This plate is the floor of a 32 kg countertop rice machine holding 9 kg of rice, and ties its feet, frame and mains parts together; 1,200 a year. Datum: centre of the machine, x right, y rear. M6 feet stand at (±168, -172) and (±168, 236). Uprights bring about 400 N down at x ±144, y 35, 125 and 215, with M5 screws from below into their own nuts. Stiffening channels run underneath from y -190 to 230; they bolt on with M5 at x ±144, y -175, -105 and -35, and the uprights' screws pass through them too. M4 threads are needed at (±118, -23), (±181, -143), (±181, -113), (62 and 122, 190), (-94 and -46, 78) and (36 and 124, 103). Screws pass upward at (±122, -150) and (±182, 190), 4.2 mm, and at (-90 and -12, 156), M3. A pressed-in M4 earth stud sits at (110, 224). The surrounding cover is 388 mm wide inside, from y -215 to 260; its front is bowed to a radius of 757 mm, and its corners have 46 mm in front and 34 mm behind. Hands reach in at both sides, y 41 to 135, and cooling air enters from below.

Nearly everything here is a hole position, so a flat laser-cut sheet does the job without a bend or a tool. I take 3 mm galvanised steel: it holds pressed-in nuts, and the channels underneath share the bending between uprights and front feet.

The outline is 382 mm wide and runs from y -212 to 257, which leaves 3 mm to the cover all round. Its front is bowed and its corners are rounded.

Where a thread must stay in the plate, the hole is sized for a clinch nut: 8.7 mm for M6, 6.4 mm for M5 and 5.4 mm for M4. Nobody then has to hold a nut inside. The upright screws get plain 5.5 mm holes, since their nuts sit in the uprights.

Each side is cut back to x 169 over 100 mm, so that fingers can go up under the grips. The laser leaves sharp edges, and with square outer corners these cut-outs could cut a hand that lifts 32 kg. So the outer corners have a radius of 5 mm, and both edges of the plate's whole outline, cut-outs included, are deburred and rounded to 0.5 mm before the nuts are pressed in. The nuts' holes are left out of this, since a clinch nut needs a square edge to grip. Seven slots of 50 × 4 mm let in air between the mains parts.

The part in CadQuery (millimetres):

```python
"""Base plate."""

import math
import cadquery as cq

CLEAR = {3: 3.4, 4: 4.5, 5: 5.5, 6: 6.6}
CLINCH = {3: (4.2, 6.3, 1.5), 4: (5.4, 7.9, 2.0), 5: (6.4, 8.7, 2.0), 6: (8.7, 11.0, 4.0)}  # hole, body, height
PLATE = 3.0
DECK_PLAN = (197, -218, 263, 760, 49, 37)
FOOT_H = 14
FEET = [(x, y) for x in (-168, 168) for y in (-172, 236)]
PLATE_TOP = FOOT_H + PLATE
GRIP_Y = 88
GRIP_LENGTH = 94
DECK_WELLS = [(x, -23) for x in (-118, 118)]
DECK_BOSSES = [(-122, -150), (122, -150), (-182, 190), (182, 190)]
RAIL_SCREW_YS = (-175, -105, -35)
SENSOR_Y = -128
SENSOR_PITCH, SENSOR_FOOT_X = 30, 181
FRAME_SCREW_X = 144
FOOT_SCREW_YS = (35, 125, 215)
SUPPLY_AT, SUPPLY_HOLES = (-51, 156), (-39, 39)
FILTER_AT, FILTER_HOLES = (92, 190), (-30, 30)
RELAY_AT, RELAY_HOLES = (-70, 78), (-24, 24)
TERMINAL_AT, TERMINAL_HOLES = (80, 103), (-44, 44)
EARTH_AT = (110, 224)


def level(z):
    return cq.Workplane("XY", origin=(0, 0, z))


def plan(sizes, z, inset, thickness):
    """A plate with a cover's outline from above: straight sides and back, a bowed front and four round corners."""
    half, front, rear, bow, front_r, rear_r = sizes
    x = half - inset
    corner_y = front + bow - math.sqrt((bow - inset) ** 2 - x**2)
    return (
        level(z)
        .moveTo(-x, rear - inset)
        .lineTo(-x, corner_y)
        .threePointArc((0, front + inset), (x, corner_y))
        .lineTo(x, rear - inset)
        .close()
        .extrude(thickness)
        .edges("|Z").edges("<Y").fillet(max(front_r - inset, 3))
        .edges("|Z").edges(">Y").fillet(max(rear_r - inset, 3))
    )


def pair(at, offsets):
    return [(at[0] + u, at[1]) for u in offsets]


UPRIGHT_FEET = [(x, y) for x in (-FRAME_SCREW_X, FRAME_SCREW_X) for y in FOOT_SCREW_YS]
RAIL_SCREWS = [(x, y) for x in (-FRAME_SCREW_X, FRAME_SCREW_X) for y in RAIL_SCREW_YS]
SENSOR_FEET = [(x, SENSOR_Y + k * SENSOR_PITCH / 2) for x in (-SENSOR_FOOT_X, SENSOR_FOOT_X) for k in (-1, 1)]
MAINS_FEET = pair(FILTER_AT, FILTER_HOLES) + pair(RELAY_AT, RELAY_HOLES) + pair(TERMINAL_AT, TERMINAL_HOLES)


def make_base_plate():
    # room for the fingers under the grips
    finger_room = (
        level(FOOT_H)
        .pushPoints([(-DECK_PLAN[0], GRIP_Y), (DECK_PLAN[0], GRIP_Y)])
        .rect(56, GRIP_LENGTH + 6)
        .extrude(PLATE)
        .edges("|Z").fillet(10)
    )
    plate = plan(DECK_PLAN, FOOT_H, 6, PLATE).cut(finger_room)
    # No sharp corner or edge meets the fingers; the holes come later and stay square for their nuts
    plate = (
        plate.edges("|Z")
        .filter(lambda e: abs(e.Center().x) > DECK_PLAN[0] - 7 and abs(e.Center().y - GRIP_Y) < GRIP_LENGTH)
        .fillet(5)
    )
    plate = plate.faces("<Z or >Z").edges().fillet(0.5)
    for places, d in (
        (FEET, CLINCH[6][0]),
        (DECK_WELLS + SENSOR_FEET + MAINS_FEET, CLINCH[4][0]),
        (DECK_BOSSES, CLEAR[4]),
        (UPRIGHT_FEET, CLEAR[5]),
        (RAIL_SCREWS, CLINCH[5][0]),
        (pair(SUPPLY_AT, SUPPLY_HOLES), CLEAR[3]),
        ([EARTH_AT], 4),
    ):
        plate = plate.cut(level(PLATE_TOP).pushPoints(places).circle(d / 2).extrude(-PLATE))
    # air inlet
    inlet = level(PLATE_TOP).center(10, 60).rarray(10, 1, 7, 1).slot2D(50, 4, 90).extrude(-PLATE)
    return plate.cut(inlet)


result = make_base_plate()
```
